- Closes the motor of a hollow robot joint and carries rear bearing, encoder reader and boards. The cover must come off without moving the reader.
- Datum: the face on the motor housing (40 mm outside, 31 mm bore); 0° is a cover screw.
- Ahead of it: a 15 mm bearing from 4.7 to 0.7, its 16.5 mm flange in front, with a 9 N wave spring 0.7 high and 17.2 across behind that flange. Windings reach to 3.1, from 21 mm diameter outward.
- Code rings, 20.4 mm across, spin up to 1.5 behind the datum, on a hub that starts 0.7 ahead.
- Reader: 27.9 mm disc with square edges, seated 2.5 behind; three M1.4 screws on 25 mm, from 60°.
- Boards: seated 4.3 behind; four M1.4 screws on 31 mm, from 45°.
- Cover: 38.4 mm bore; four M1.4 screws on 36 mm pass through to the motor housing.
- Five motor leads with a 5 × 1.2 mm plug pass at 0°, 13.4 mm out, through notches in the reader (10.6 mm wide, from 11.4 mm out) and the boards (7 mm wide, from 11.8 mm out).
- 1,500 a year.

Bearing and encoder both need the motor's axis, so the bearing's seat and the 30.99 mm spigot are turned in one holding, from 6061-T6.

An 18 mm hub reaches 3.2 mm forward inside the windings. It gives the bearing a 2.5 mm seat, and its end face backs the spring. Behind it, a 21.6 mm room clears the code rings by 0.6 mm a side. The reader lies in a 28 mm recess, undercut to 28.3 mm at the corner so that its square edge lies flat.

To stay put when the cover comes off, the plate has four M1.4 screws of its own on 34.5 mm, with counterbores that sink the heads below the boards. A hole on 35 mm slips over a 2 mm dowel in the motor housing and brings the plate back to within about 0.1 degrees.

The leads get a slot of 10 × 3 mm, which leaves room for an insulating sleeve round the plug.

CAD program (build123d, mm):

```python
"""Rear plate."""

import math
from build123d import *

SLIP = 0.01  # off the shaft of a pilot
CLOSE_BOND = 0.02
TIGHT = 0.01  # allowed for the dowel's m6 oversize
SEAM = 0.12  # chamfer on each side of an outer seam
EDGE = 0.2
LEAD = 0.3  # lead-in of a seat
M1_4 = dict(d=1.4, pitch=0.3, drill=1.1, clear=1.6, head=2.6, key=1.3)
COUNTERBORE_D = 2.8
DOWEL_D = 2
DRILL_POINT = 118
BODY_D = 40
FLANGE_PROUD = 1.1
BOSS_L = 2.9
RIM_L = 2.9
GEAR_HOUSING_L = 5.1
MOTOR_HOUSING_L = 18.7
REAR_PLATE_L = 3.7
REAR_BEARING = dict(bore=10, outer=15, width=4, ball=1.2, balls=15)  # F6700-2RS, clearance C3
REAR_FLANGE_L = 0.8
SPRING_L = 0.7
STACK_L = 6
STACK_Z = 19.6
WINDING_ROOM_D = 31
MOTOR_RING = dict(bore=15.8, outer=20.4, width=0.9)
RING_SLEEVE_L = 0.5
RING_WEB_L = 0.8
RING_ROOM_D = 21.6
READER_PCD = 25
READER_SCREWS = 3
READER_ANGLE = 60
READER_RELIEF_D, READER_RELIEF_W = 28.3, 0.5  # undercut in the corner of the seat, so that the reader's square edge lies flat
SENSOR, SENSOR_GAP = (2.0, 3.0, 0.6), 0.4
REAR_SPIGOT_L, REAR_HUB_D, ENCODER_ROOM_D = 2.0, 18, 28
REAR_PCD, REAR_SCREWS, REAR_ANGLE, REAR_SCREW_SEAT = 34.5, 4, 22.5, 1.6
REAR_DOWEL_PCD, REAR_DOWEL_ANGLE = 35, 67.5
COVER_PILOT_D = 38.4
COVER_PILOT_L = 0.6
COVER_PLAY = 0.02
COVER_PCD = 36
COVER_SCREWS = 4
BOARD_PCD = 31
BOARD_SCREWS = 4
BOARD_ANGLE = 45
LEAD_SLOT_X, LEAD_SLOT_L, LEAD_SLOT_W = 13.2, 10, 3.0
RIM_Z = FLANGE_PROUD + BOSS_L
GEAR_HOUSING_Z = RIM_Z + RIM_L
MOTOR_HOUSING_Z = GEAR_HOUSING_Z + GEAR_HOUSING_L
REAR_PLATE_Z = MOTOR_HOUSING_Z + MOTOR_HOUSING_L
REAR_BEARING_Z = STACK_Z + STACK_L + 0.4
SPRING_Z = REAR_BEARING_Z + REAR_FLANGE_L
MAGNET_HUB_Z = REAR_BEARING_Z + REAR_BEARING["width"]
MOTOR_RING_Z = MAGNET_HUB_Z + RING_SLEEVE_L + RING_WEB_L
READER_Z = MOTOR_RING_Z + MOTOR_RING["width"] + SENSOR_GAP + SENSOR[2]
BONDED_DOWEL_HOLE = DOWEL_D + TIGHT + CLOSE_BOND  # a slip fit, without compound; the play takes up the error of the holes' places
ON_BASE = (Align.CENTER, Align.CENTER, Align.MIN)


def half_section(outside, inside, blends=()):
    """The half section of a turned piece, with its chamfers; a blend is (corner, radius)."""
    corners = outside + inside[::-1]
    with BuildSketch(Plane.XZ) as section:
        Polygon(*[(d / 2, z) for d, z, *_ in corners], align=None)
        for d, z, *size in corners:
            if size:
                chamfer(section.vertices().sort_by_distance((d / 2, z))[0], size[0])
        for (d, z), radius in blends:
            fillet(section.vertices().sort_by_distance((d / 2, z))[0], radius)
    return section.sketch


def polar(diameter, angle):
    return diameter / 2 * math.cos(math.radians(angle)), diameter / 2 * math.sin(math.radians(angle))


def ring_of(diameter, count, start=0):
    return [polar(diameter, start + 360 * k / count) for k in range(count)]


def point_length(d):
    return d / 2 / math.tan(math.radians(DRILL_POINT / 2))


def blind_hole(drill, depth, finished_d=0, finished_l=0):
    """A drilled hole along +z with its point, and the length that is reamed, or tapped to its major diameter."""
    with BuildPart() as hole:
        Cylinder(drill / 2, depth, align=ON_BASE)
        with Locations((0, 0, depth)):
            Cone(drill / 2, 0, point_length(drill), align=ON_BASE)
        if finished_d:
            Cylinder(finished_d / 2, finished_l, align=ON_BASE)
    return hole.part


REAR_HOLES, REAR_DOWEL_PLACE = ring_of(REAR_PCD, REAR_SCREWS, REAR_ANGLE), polar(REAR_DOWEL_PCD, REAR_DOWEL_ANGLE)
SPRING_SEAT, RING_ROOM_FLOOR, READER_SEAT = (z - REAR_PLATE_Z for z in (SPRING_Z + SPRING_L, MAGNET_HUB_Z, READER_Z))
REAR_PLATE_END = REAR_PLATE_L + COVER_PILOT_L
REAR_PLATE_OUTSIDE = [(REAR_HUB_D, SPRING_SEAT, EDGE), (REAR_HUB_D, -REAR_SPIGOT_L), (WINDING_ROOM_D - SLIP, -REAR_SPIGOT_L, LEAD), (WINDING_ROOM_D - SLIP, 0),
                      (BODY_D, 0, SEAM), (BODY_D, REAR_PLATE_L, SEAM), (COVER_PILOT_D - COVER_PLAY, REAR_PLATE_L), (COVER_PILOT_D - COVER_PLAY, REAR_PLATE_END, SEAM)]
REAR_PLATE_INSIDE = [(REAR_BEARING["outer"], SPRING_SEAT, EDGE), (REAR_BEARING["outer"], RING_ROOM_FLOOR), (RING_ROOM_D, RING_ROOM_FLOOR), (RING_ROOM_D, READER_SEAT, SEAM),
                     (ENCODER_ROOM_D, READER_SEAT), (ENCODER_ROOM_D, REAR_PLATE_END, SEAM)]
BOARD_THREAD_L, BOARD_HOLE_L = 2.7, 3.2

tapped = blind_hole(M1_4["drill"], BOARD_HOLE_L, M1_4["d"], BOARD_THREAD_L)
with BuildPart() as plate:
    revolve(half_section(REAR_PLATE_OUTSIDE, REAR_PLATE_INSIDE), Axis.Z)
    with Locations((0, 0, READER_SEAT)):
        Cylinder(READER_RELIEF_D / 2, READER_RELIEF_W, align=ON_BASE, mode=Mode.SUBTRACT)
    with PolarLocations(COVER_PCD / 2, COVER_SCREWS):
        Hole(M1_4["clear"] / 2)
    with Locations((0, 0, REAR_PLATE_END)), Locations(*REAR_HOLES):  # its own screws, so that the cover comes off alone
        CounterBoreHole(M1_4["clear"] / 2, COUNTERBORE_D / 2, REAR_PLATE_END - REAR_SCREW_SEAT)
    with Locations(REAR_DOWEL_PLACE):  # a slip fit on the dowel that keeps the encoder's zero
        Hole(BONDED_DOWEL_HOLE / 2)
    with Locations((0, 0, REAR_PLATE_END)), PolarLocations(BOARD_PCD / 2, BOARD_SCREWS, BOARD_ANGLE):
        add(tapped, rotation=(180, 0, 0), mode=Mode.SUBTRACT)
    with Locations((0, 0, READER_SEAT)), PolarLocations(READER_PCD / 2, READER_SCREWS, READER_ANGLE):
        add(tapped, rotation=(180, 0, 0), mode=Mode.SUBTRACT)
    with BuildSketch(), Locations((LEAD_SLOT_X, 0)):  # way for the motor's leads and their plug
        SlotOverall(LEAD_SLOT_L, LEAD_SLOT_W, rotation=90)
    extrude(amount=REAR_PLATE_END, both=True, mode=Mode.SUBTRACT)

result = plate.part
```
